Lower leg link that carries a wheel motor on a small indoor robot. Five a year.

Datum: ankle axis, X to the knee, Z outboard, z = 0 on the inboard face; mm.
- Ankle: a metal motor carrier, 24 across, enters from inboard. Its head is 27 across and 1.5 thick, with flats 25 apart that lie along Y. The motor's base lies at z = 8.4.
- Knee at x = 165: a metal pin, 17.5 across, enters from outboard. Its head is 22 across and 1.5 thick, with flats 19.5 apart along X.
- Neither may turn, and both heads lie flush.
- A sensor board, 9 wide, reaches 16.8 from the ankle midway between +X and +Y, underside at z = 4.3. Its cable is plugged in from outboard.
- Cables of 3.0 and 2.2 run along the +Y edge.
- A thigh sweeps past at z = −1.4.
- A knock on the wheel brings 1.1 N·m sideways at the ankle and 2.2 N·m at the knee.

The motor's base at 8.4 mm sets the thickness: 8.3 mm, so that the carrier stands just proud of the plastic. A width of 30 mm leaves 3 mm round the ankle seat.

PETG printed flat suits five a year. Both seats are bored afterwards in one set-up, which keeps their axes parallel and 165 mm apart. They are 0.08 mm under the metal parts, for a press. Recesses 1.5 mm deep, with 0.2 mm play, take the heads, and their flats stop any turning.

Slots at 56, 95 and 134 mm leave a 3.5 mm rail along the cable edge for ties. Grooves 1.2 mm deep in both faces sink ties 1.0 mm thick, so nothing stands out towards the passing thigh.

A notch 9.6 mm wide lets the sensor's cable out. Its floor, at 4.3 mm, backs the board while the plug is pushed in. It also thins one side of the ankle ring, so that is where I would test the side load first.

CAD program (FreeCAD, mm):

```python
"""Right outer shin."""

import math

import FreeCAD as App
import Part
from FreeCAD import Vector

LEAD_IN = 0.3
SHIN_L = 165.0
LINK_W = 30.0
LINK_T = 8.3
LINK_GAP = 1.4
SHIN_TIES = (56.0, 95.0, 134.0)
TIE_T = 1.0
TIE_RAIL = 3.5
WAIST_W = 3.0
WAIST_DEPTH = 1.2
PIVOT_OUT = 24.0
PIVOT_W = 5.0
PIVOT_FLANGE_T = 1.1
PRESS = 0.08  # the knee pin and the ankle hub (the motor carrier) in their bored seats
PIVOT_SEAT = PIVOT_OUT - PRESS
FLANGE_FLOAT = 0.3
KNEE_STACK = 2 * PIVOT_W  # the knee's bearings lie against each other
SPOT_DEPTH = (LINK_T + FLANGE_FLOAT + 2 * PIVOT_FLANGE_T - KNEE_STACK) / 2
RUN_GAP = LINK_GAP - PIVOT_FLANGE_T + SPOT_DEPTH - FLANGE_FLOAT  # from a shin to the first bearing on its pin
FOOT_D = 17.5
SHIM_T = 0.3
SHANK_L = LINK_T + RUN_GAP - SHIM_T  # knee pins and ankle hubs pass through the shin and stand just proud of it
KNEE_HEAD, ANKLE_HEAD, HEAD_T, HEAD_R, HEAD_PLAY = (22.0, 19.5), (27.0, 25.0), 1.5, 3.5, 0.2  # their sunk heads: across, and across the flats
PIN_SEAT = FOOT_D - PRESS
LEAD_ANGLE = 45.0
ENCODER_DEPTH = 4.1
EZMATE4_WIDTH = 6.6
Z = Vector(0, 0, 1)


def link_outline(length):
    r = LINK_W / 2
    return Part.Face(Part.Wire([
        Part.LineSegment(Vector(0, -r, 0), Vector(length, -r, 0)).toShape(),
        Part.Arc(Vector(length, -r, 0), Vector(length + r, 0, 0), Vector(length, r, 0)).toShape(),
        Part.LineSegment(Vector(length, r, 0), Vector(0, r, 0)).toShape(),
        Part.Arc(Vector(0, r, 0), Vector(-r, 0, 0), Vector(0, -r, 0)).toShape(),
    ]))


def tie_slots(hand):
    y = hand * (LINK_W / 2 - TIE_RAIL - TIE_T)
    return [Part.makeBox(WAIST_W, 2 * TIE_T, LINK_T, Vector(u - WAIST_W / 2, y - TIE_T, 0)) for u in SHIN_TIES]


def waists(hand):
    """Grooves in both faces, from each slot to the cable edge, in which the cable ties lie flush."""
    y = hand * LINK_W / 2 - TIE_RAIL
    return [Part.makeBox(WAIST_W, 2 * TIE_RAIL, 2 * WAIST_DEPTH, Vector(u - WAIST_W / 2, y, z - WAIST_DEPTH))
            for u in SHIN_TIES for z in (0, LINK_T)]


def head_outline(head, play=0.0, turn=0.0):
    """A round head with two flats, which lie along X before it is turned."""
    across, flats = head
    r = (across + play) / 2
    h = (flats + play) / 2
    corner = HEAD_R + play / 2
    # centre of the corner's arc, and where that arc meets the round
    y = h - corner
    x = math.sqrt((r - corner) ** 2 - y ** 2)
    px, py = x * r / (r - corner), y * r / (r - corner)
    middle = (math.atan2(y, x) + math.pi / 2) / 2
    mx, my = x + corner * math.cos(middle), y + corner * math.sin(middle)
    half = [
        Part.Arc(Vector(px, -py, 0), Vector(r, 0, 0), Vector(px, py, 0)).toShape(),
        Part.Arc(Vector(px, py, 0), Vector(mx, my, 0), Vector(x, h, 0)).toShape(),
        Part.LineSegment(Vector(x, h, 0), Vector(-x, h, 0)).toShape(),
        Part.Arc(Vector(-x, h, 0), Vector(-mx, my, 0), Vector(-px, py, 0)).toShape(),
    ]
    outline = Part.Face(Part.Wire(half + [e.rotated(Vector(), Z, 180) for e in half]))
    return outline.rotated(Vector(), Z, turn)


def circles(part, diameter):
    return [e for e in part.Edges if isinstance(e.Curve, Part.Circle) and abs(2 * e.Curve.Radius - diameter) < 1e-3]


def motor_turn(hand):
    """Turns the motor on its shin so that its leads point up."""
    return hand * LEAD_ANGLE - LEAD_ANGLE


hand = 1

shin = link_outline(SHIN_L).extrude(Vector(0, 0, LINK_T))
for tool in tie_slots(hand) + waists(hand):
    shin = shin.cut(tool)

shin = shin.cut(Part.makeCylinder(PIVOT_SEAT / 2, LINK_T))  # the ankle hub goes in from inboard
shin = shin.cut(head_outline(ANKLE_HEAD, HEAD_PLAY, motor_turn(hand) + 90).extrude(Vector(0, 0, HEAD_T)))

# the knee pin goes in from outboard
shin = shin.cut(Part.makeCylinder(PIN_SEAT / 2, LINK_T, Vector(SHIN_L, 0, 0)))
knee_head = head_outline(KNEE_HEAD, HEAD_PLAY).extrude(Vector(0, 0, HEAD_T))
shin = shin.cut(knee_head.translated(Vector(SHIN_L, 0, LINK_T - HEAD_T))).removeSplitter()

shin = shin.makeChamfer(LEAD_IN, [e for e in circles(shin, PIVOT_SEAT) + circles(shin, PIN_SEAT) if 1 < e.Curve.Center.z < LINK_T - 1])

# notch for the encoder's cable; its floor backs the board under the plug
notch_w = EZMATE4_WIDTH + 3
notch = Part.makeBox(LINK_W, notch_w, LINK_T, Vector(0, -notch_w / 2, SHANK_L - ENCODER_DEPTH))
shin = shin.cut(notch.rotated(Vector(), Z, hand * LEAD_ANGLE))

result = shin.removeSplitter()
Part.show(result)
```
